The tilting part of a camera ball is a printed nylon cup, open on one side. Design what closes it and holds the camera, 300 a year.

Measure from the ball's centre along the tilt axis. The cup's mouth is a recess 102.4 mm across, from 23.5 to 26.5 mm. Behind it are three bosses for 2.2 mm tapping screws on a 92 mm circle, at 60°, 180° and 300° from the direction in which the camera looks. The camera's side face is at 21 mm, with four M2.5 threads, 5 mm deep, at (±20, ±14) mm from the axis, the 20 mm along the camera's line of sight. A hollow 12 mm trunnion, to be bonded in on the axis, runs in the outer bearing and carries the camera's wires.

A fixed arm passes at 28 mm. The camera weighs 160 g and sees 25 g in a landing, about 40 N.

The lid is sintered from PA12 powder, the cup's own material. Disc and camera posts come out in one piece without a mould.

The disc is 102.1 mm across and 3 mm thick. It fills the recess with 0.15 mm all round and ends level with the cup's face, 1.5 mm from the fixed arm. Four posts, 7 mm across and 2.5 mm long, bridge the space to the camera, which is then fixed to the lid before the ball is closed.

The camera screws sit in counterbores 1.5 mm deep, so their heads stay clear of the arm. An M2.5 × 8 screw passes 4 mm of nylon and reaches 4 mm into the 5 mm thread. Each of the four carries about 10 N sideways in a landing. The camera's middle is 21 mm from the face that is held, so 40 N × 21 mm, shared by two screws at a 28 mm pitch, adds about 15 N of pull in each of these two. That is still little for an M2.5 screw.

A 12.1 mm hole on the axis leaves a thin glue line round the trunnion. Three counterbored holes near the rim take the tapping screws.

The part in OpenSCAD (millimetres):

```openscad
// Band lid.

$fn = 96;

BAND_R = 59.5;
BAND_HALF = 26.5;
BAND_SIDE = 3;
CAMERA = [42, 64, 44];
CAMERA_BOLTS = [40, 28];
BAND_PCD = 92;
BAND_RIM = sqrt(pow(BAND_R, 2) - pow(BAND_HALF, 2)) - 2.2;  // radius of the lid

inner = BAND_HALF - BAND_SIDE;
eps = 0.01;

module ring(diameter, count, start = 0) {
    for (k = [0 : count - 1])
        rotate([0, 0, start + 360 * k / count])
            translate([diameter / 2, 0, 0])
                children();
}

module grid(width, length) {
    for (i = [1, -1], j = [1, -1])
        translate([i * width / 2, j * length / 2, 0])
            children();
}

// Cutter going down from z = 0
module counterbore_hole(r, bore_r, bore_depth, depth) {
    translate([0, 0, -depth - eps])
        cylinder(r = r, h = depth + 2 * eps);
    translate([0, 0, -bore_depth])
        cylinder(r = bore_r, h = bore_depth + eps);
}

difference() {
    union() {
        translate([0, 0, inner])
            cylinder(r = BAND_RIM, h = BAND_SIDE, $fn = 360);
        translate([0, 0, CAMERA[0] / 2])
            grid(CAMERA_BOLTS[0], CAMERA_BOLTS[1])
                cylinder(r = 3.5, h = inner - CAMERA[0] / 2 + eps);
    }
    translate([0, 0, inner - eps])
        cylinder(r = 6.05, h = BAND_SIDE + 2 * eps);
    translate([0, 0, BAND_HALF]) {
        ring(BAND_PCD, 3, 180)
            counterbore_hole(1.2, 2.4, 1.5, BAND_SIDE);
        grid(CAMERA_BOLTS[0], CAMERA_BOLTS[1])
            counterbore_hole(1.4, 2.6, 1.5, 6);
    }
}
```
